This plate is the floor of a folding quadcopter's body, 150 a year. With x and y along the arms from the craft's centre, it takes M3 screws into pivot posts at (±25, 0) and (0, ±25), fold stops at (22.5, -22.5) and (-22.5, 22.5), and a standoff at (36, 22.5), and M2.5 screws for an arm clip at (69, 9) and (69, 17) and a leg at (52, -2.5) and (52, 15.5); the standoff, clip and leg points repeat with x and y swapped, and all of these again after a half turn. A 45 mm wide battery lies flat against the underside along the line y = -x on a 20 mm strap, weighing 7 N with payload, a 2 mm key must reach screws above at (±14.1, 0) and (0, ±14.1), and the plate bears 145 N of spring load at each pivot and 38 N from one landing foot.

Nearly everything here is a hole pattern in a flat piece, so I rout it from 2 mm phenolic laminate. It is drilled, countersunk and cut in one set-up with the belly upward.

Four lobes reach 75 mm from the centre and carry the clips and legs. Between them the outline cuts straight across, which saves mass.

The pivot and stop screws lie under the battery, so those six holes are countersunk to 6 mm. The cone is 1.4 mm deep and leaves 0.6 mm of straight hole. The four standoff holes are about 41 mm to the side of the battery's centreline and stay plain.

Two slots, 23 x 3 mm and 20 mm apart, take the strap. Their rounded ends are centred on the four screws above, so the 2 mm key passes through them and no extra holes are needed.

The model, in build123d:

```python
"""Bottom plate. Belly upward."""

from build123d import *

ARMS = {"right": (0, 1), "far": (90, -1), "left": (180, 1), "near": (270, -1)}  # heading, and the hand of t; r runs outward along each arm, and t sideways from it
PIVOT_R = 25  # each arm folds about an upright post here
M25_CLEAR = 2.7
M3_CLEAR = 3.2
SUNK_HEAD_D = 6
SHEET_T = 2
LOBE_T = 6.5  # lobes and legs are centred this far beside the arms
PLATE_OUTLINE = [(45.5, -8, 15), (75, -8, 3), (75, 21, 3), (42, 21, 15)]  # one lobe: r, t, corner radius
STRAP_SLOT_L, STRAP_SLOT_W, STRAP_SLOT_AT = 23, 3, 10  # for a 20 mm battery strap; a driver reaches the four screws above through their ends
SIDE_STANDOFF = (36, 22.5)  # r, t
STOP_AT = 22.5
CLIP_R = 69
CLIP_SCREWS_T = (9, 17)
LEG_SCREW_R, LEG_SCREW_PITCH = 52, 18


def spot(arm, r, t):
    """x and y of a place on one arm."""
    heading, hand = ARMS[arm]
    place = Vector(r, hand * t).rotate(Axis.Z, heading)
    return round(place.X, 6), round(place.Y, 6)


def spots(r, *ts):
    return [spot(arm, r, t) for arm in ARMS for t in ts]


PIVOTS = spots(PIVOT_R, 0)
STANDOFFS = spots(*SIDE_STANDOFF)
STOPS = [(STOP_AT, -STOP_AT), (-STOP_AT, STOP_AT)]
CLIP_SCREWS = spots(CLIP_R, *CLIP_SCREWS_T)
LEG_SCREWS = spots(LEG_SCREW_R, LOBE_T - LEG_SCREW_PITCH / 2, LOBE_T + LEG_SCREW_PITCH / 2)


def rounded_polygon(corners):
    """A sketch through corners (x, y, radius), given anticlockwise."""
    with BuildSketch(mode=Mode.PRIVATE) as shape:
        Polygon(*[corner[:2] for corner in corners], align=None)
        for x, y, radius in corners:
            if radius:
                fillet(shape.vertices().sort_by_distance((x, y, 0))[0], radius)
    return shape.sketch


def on_arm(arm, lobe):
    """The corners of an outline in r and t, laid on one arm."""
    return [(*spot(arm, r, t), radius) for r, t, radius in lobe[::ARMS[arm][1]]]


def four_lobes(lobe):
    """The outline of one lobe, repeated on every arm."""
    return rounded_polygon([corner for arm in ARMS for corner in on_arm(arm, lobe)])


def centre_plate(m3_holes, m25_holes, slot, slot_at, slot_turn):
    with BuildSketch(mode=Mode.PRIVATE) as plate:
        add(four_lobes(PLATE_OUTLINE))
        with Locations(*m3_holes):
            Circle(M3_CLEAR / 2, mode=Mode.SUBTRACT)
        with Locations(*m25_holes):
            Circle(M25_CLEAR / 2, mode=Mode.SUBTRACT)
        with PolarLocations(slot_at, 2, start_angle=slot_turn):
            add(slot, rotation=90, mode=Mode.SUBTRACT)
    return plate.sketch


slot = SlotOverall(STRAP_SLOT_L, STRAP_SLOT_W)
outline = centre_plate(STANDOFFS, CLIP_SCREWS + LEG_SCREWS, slot, STRAP_SLOT_AT, 45)
with BuildPart() as plate:
    extrude(outline, amount=SHEET_T)
    with Locations(*[(x, y, SHEET_T) for x, y in PIVOTS + STOPS]):
        CounterSinkHole(M3_CLEAR / 2, SUNK_HEAD_D / 2, counter_sink_angle=90)

result = plate.part
```
